- The moving jaw of a corner clamp presses two boards outwards against fixed fences at 90°.
- Datum: the inside corner of the boards, on the spindle's axis; x towards the handle, z up. The floor is at z = -17.
- Hold each board over 50 mm or more, starting at least 20 mm from the corner.
- Pivot block at x = 36.5: 18 mm square, 25.7 high, trunnions 9.94 mm reaching z = ±16. It turns up to 28.5° each way.
- The spindle's tip, with a 14 mm cross pin, turns in front of the block and reaches x = 21.2.
- The lower trunnion runs in a 3 mm plate: top at z = -13, x = 23 to 42.5, 53 mm wide, front corners cut 5.5 mm at 45°, M4 screws at x = 35.45, y = ±20. Its tongue, 21 mm wide at the tip, reaches x = 45.5 and meets the base when the jaw is wide open.
- Wide open, the jaw must stop on a plate edge at x = 50, z = 13 to 16; the posts' fronts stand at x = 48.5, 18 to 22 mm off the axis.
- Thrust 1,600 N, half on each trunnion. 30,000 a year.

The thrust enters at the pivot and leaves through two faces at 45°, 1,130 N on each. A380, die cast, allows a hollow jaw with 3 mm walls and a 4 mm roof. One slide forms the hollow from the back, and a second spares the clamping faces their draft.

The nose is cut flat at x = 17, so each face starts 24 mm from the joint and runs to 85 mm. The sole clears the floor by 0.3 mm, which lets the jaw slide but keeps it from rolling with the spindle.

The upper trunnion turns in a 10 mm hole in the roof. The lower plate lies in a recess whose front wall, at x = 23, takes its 800 N at about 20 MPa, so the screws only hold it up. The recess breaks out low on both faces over about 6 mm, which I accept. A tab on the roof reaches back to x = 50 as the upper stop.

The part in FreeCAD (millimetres):

```python
"""Jaw."""

import FreeCAD as App
import Part
from FreeCAD import Vector
from math import radians, sqrt, tan

ROOT2 = sqrt(2)
FLOOR = 19  # above the bench, as AXIS_Z is; the boards' edges lie here
WALL = 2.5
OUTER_DRAFT = 1
CORNER_R, BLEND_R = 1.2, 0.8
AXIS_Z = 36  # of the spindle
PIVOT_HOLE, PIVOT_GAP = 10, 26  # the holes are reamed or bored H7
PLATE_FRONT = 13.5
PLATE_BACK = 6
PLATE_HALF = 26.5
SCREW_AT = [(-1, 20), (-1, -20)]  # from the pivot
DRAW = 0.05  # each plate passes its thrust to a lip; the tapped holes lie so much nearer
JAW_TAPS = [(x - DRAW, y) for x, y in SCREW_AT]
SCREW_D = 4
NOSE, JAW_PIVOT = 17, 36.5
WING_LENGTH, WING_T = 85, 11
WING_ROOT = 20  # each wing deepens toward the middle, and meets the back so far from the axis
JAW_BACK = JAW_PIVOT + PLATE_BACK
JAW_TOP = 17.5
SOLE_PLAY = 0.3
JAW_SOLE = FLOOR + SOLE_PLAY - AXIS_Z
JAW_WALL, JAW_ROOF, JAW_DRAFT, POCKET_R = 3, 4, 1.5, 0.5
BLOCK_POCKET, WING_POCKET = 13.5, 50.5  # half widths of the hollow back
SCREW_LEDGE, BED_HALF = 7, PLATE_HALF + 1  # the plate's bed and the metal over it
STOP_TAB, STOP_TIP, STOP_ROOT = 50, 13, 16  # the roof's tab, the upper of the two open stops


def over_x(points):
    """The points, then their mirror images in reverse order."""
    return points + [(x, -y) for x, y in reversed(points)]


def prism(points, z0, z1):
    """An upright block over a closed outline."""
    corners = [Vector(x, y, z0) for x, y in points]
    return Part.Face(Part.makePolygon(corners + corners[:1])).extrude(Vector(0, 0, z1 - z0))


def drafted(y0, y1, z0, z1, depth):
    """A block that narrows toward the nose from behind the wings; its sizes are those at JAW_BACK."""
    slope = tan(radians(JAW_DRAFT))
    front = WING_LENGTH - depth
    near = (front - JAW_BACK) * slope
    flare = (WING_LENGTH - JAW_BACK) * slope
    wedge = Part.makeWedge(
        z0 - near, front, y0 - near, y0 - flare, z0 - flare,
        z1 + near, WING_LENGTH, y1 + near, y1 + flare, z1 + flare,
    )
    # the wedge's x, y, z become z, x, y
    return wedge.rotated(Vector(0, 0, 0), Vector(1, 1, 1), 240)


def round_corners(block):
    """Round the edges that run from back to front."""
    return block.makeFillet(2 * BLEND_R, [e for e in block.Edges if e.BoundBox.XLength > 1])


def jaw_plan():
    tip, heel = WING_LENGTH / ROOT2, WING_T / ROOT2
    return over_x([(NOSE, NOSE), (tip, tip), (tip + heel, tip - heel), (JAW_BACK, WING_ROOT),
                   (JAW_BACK, STOP_ROOT), (STOP_TAB, STOP_TIP)])


def jaw_pockets():
    """The hollow back, formed by one slide: the block's pocket, and one in each wing over a ledge for the screw."""
    roof, sole, ledge = JAW_TOP - JAW_ROOF, JAW_SOLE + JAW_WALL, SCREW_LEDGE - PIVOT_GAP / 2
    inner, step, reach = BLOCK_POCKET + WALL, BED_HALF + JAW_WALL, WING_LENGTH
    wing = round_corners(
        drafted(inner, WING_POCKET, ledge, roof, reach)
        .fuse(drafted(step, WING_POCKET, sole, roof, reach))
        .removeSplitter()
    )
    middle = round_corners(
        drafted(-BLOCK_POCKET, BLOCK_POCKET, -PIVOT_GAP / 2 - WALL, roof, reach)
    )
    under_tab = drafted(-STOP_ROOT - 2, STOP_ROOT + 2, JAW_SOLE - 1, roof, reach - JAW_BACK)
    inside = prism(
        over_x([(NOSE + JAW_WALL, NOSE + JAW_WALL * (1 - ROOT2)),
                (reach, reach - JAW_WALL * ROOT2)]),
        -PIVOT_GAP,
        PIVOT_GAP,
    )
    other_wing = wing.mirror(Vector(0, 0, 0), Vector(0, 1, 0))
    pockets = wing.fuse([other_wing, middle]).common(inside).removeSplitter()
    floors = [f for f in pockets.Faces if f.normalAt(0, 0).x < -0.5]
    return pockets.makeFillet(POCKET_R, [e for f in floors for e in f.Edges]).fuse(under_tab)


def jaw_recess():
    """The plate's bed in the sole, behind a lip."""
    front = JAW_PIVOT - PLATE_FRONT
    top = -PIVOT_GAP / 2
    flare = (top - JAW_SOLE) * tan(radians(OUTER_DRAFT))
    wedge = Part.makeWedge(
        -BED_HALF - flare, JAW_SOLE, front - flare, front, -BED_HALF,
        BED_HALF + flare, top, STOP_TAB + flare, STOP_TAB, BED_HALF,
    )
    # the wedge's x, y, z become y, z, x
    return wedge.rotated(Vector(0, 0, 0), Vector(1, 1, 1), 120)


def jaw_casting():
    body = prism(jaw_plan(), JAW_SOLE, JAW_TOP)
    corners = [e for e in body.Edges if e.BoundBox.ZLength > 1 and e.BoundBox.XMax < NOSE + 1]
    body = body.makeFillet(CORNER_R, corners)
    rims = [e for e in body.Edges if e.BoundBox.ZLength < 1]
    body = body.makeFillet(BLEND_R, rims)
    return body.cut(jaw_pockets()).cut(jaw_recess())


pivot_hole = Part.makeCylinder(
    PIVOT_HOLE / 2, JAW_ROOF + 1, Vector(JAW_PIVOT, 0, JAW_TOP), Vector(0, 0, -1)
)
screw_holes = [
    Part.makeCylinder(SCREW_D / 2, SCREW_LEDGE + 1, Vector(JAW_PIVOT + x, y, -PIVOT_GAP / 2))
    for x, y in JAW_TAPS
]

result = jaw_casting().cut([pivot_hole] + screw_holes).removeSplitter()
Part.show(result)
```
